When a carrying case is shut, a sponge seal runs round its mouth. This part edges the lid's front wall, holds the seal there and anchors two latch keepers.

Measure z upward from the base's mating face with the case latched, x inward from the case's outer face, and lengths from mid-wall.

Requirements:
- Hold self-adhesive sponge tape, 4 mm wide and 3 mm thick, over a tongue on the base. The tongue is 3 mm wide, centred on x = 4.45, and reaches z = 1.5.
- The tape is to be squeezed 25 to 40%, with 0.6 mm left between the mating faces.
- Take the lid's faced plywood wall, x = 1.3 to 7.6, whose edge lies at z = 4.6.
- Keepers lie on x = 0 up to z = 12.8, then step inward; flat corner ears lie on x = 0 too. Their 3 mm rivets sit at z = 8.6, at ±171 and ±201 for the keepers and ±272 for the ears.
- Corner pieces continue the edge from ±278.
- Each keeper is pulled down with about 85 N.
- Yearly need: 200.

The tape needs a straight seat and the plywood a slot, both along the whole wall. An aluminium extrusion gives the two in one piece. It is sawn to 556 mm, drilled and anodised.

The seat is a groove 4.2 mm wide and 3 mm deep, centred over the tongue, so the tape lies flush with the mating face. The tongue then enters by 1.5 - 0.6 = 0.9 mm and squeezes the tape by 30%. The groove's sides keep the sponge from creeping away.

The panel's edge lies 4 mm behind the mating face, which leaves 1 mm of metal between groove and slot. That is the thinnest wall I want in this section. The slot is 6.6 mm wide, for 6.3 mm of faced wall plus glue. The rim is 12 mm high, just inside the keepers' step, and so holds 8 mm of the panel.

Six 3.1 mm holes go through both legs, so the rivets clamp rim and wall together under each keeper.

The model, in CadQuery:

```python
"""Lid front rim, drawn upside down: x runs along the wall from its middle, y up to the mating face at y = 0, z out from the outer face.

With the case latched, height above the base's mating face is 0.6 - y, and depth into the case is -z.
"""

import cadquery as cq

CASE_L = 592
PLY_T, FACING_T, SKIN = 6, 0.3, 1.3  # plywood, its aluminium facing, and the rim's outer leg
PANEL_T = PLY_T + FACING_T
RIM_H, RIM_W = 12, PANEL_T + 2 * SKIN
LID_WEB = 4  # from a rim's face to its panel
SEAL_W, SEAL_T = 4, 3
RIM_SLOT = PANEL_T + 0.3  # takes the thickest plywood and its glue
FLUTE_W = 6
FLUTE_D = 0.3
CORNER = 18  # the rim ends this far from the case's corner
RIM_RIVET = 8
EAR_RIVET = 24
RIVET_HOLE = 3.1
LATCH_Y = 186
LATCH_PITCH = 30


def pair(x, y):
    return [(-x, y), (x, y)]


def ear_holes(wall):
    return pair(wall / 2 - EAR_RIVET, -RIM_RIVET)


def fitting_holes(middle, pitch, drop):
    return pair(middle - pitch / 2, -drop) + pair(middle + pitch / 2, -drop)


LATCH_HOLES = fitting_holes(LATCH_Y, LATCH_PITCH, RIM_RIVET)
ACROSS_WALL = cq.Plane(origin=(0, 0, 0), xDir=(0, 0, -1), normal=(1, 0, 0))


def rim_section():
    """A slot for the panel under a groove for the seal; the sketch's x runs into the case."""
    return (
        cq.Sketch()
        .push([(RIM_W / 2, -RIM_H / 2)])
        .rect(RIM_W, RIM_H)
        .push([(SKIN + RIM_SLOT / 2, -LID_WEB - RIM_H / 2)])
        .rect(RIM_SLOT, RIM_H, mode="s")
        .push([(0, -RIM_H / 2)])
        .rect(2 * FLUTE_D, FLUTE_W, mode="s")
        .push([(RIM_W / 2, -SEAL_T / 2)])
        .rect(SEAL_W + 0.2, SEAL_T, mode="s")
        .reset()
    )


wall = CASE_L
holes = LATCH_HOLES

rim = cq.Workplane(ACROSS_WALL).placeSketch(rim_section()).extrude(wall / 2 - CORNER, both=True)
rivets = (
    cq.Workplane("XY", origin=(0, 0, 1))
    .pushPoints(holes + ear_holes(wall))
    .circle(RIVET_HOLE / 2)
    .extrude(-(RIM_W + 2))
)

result = rim.cut(rivets)
```
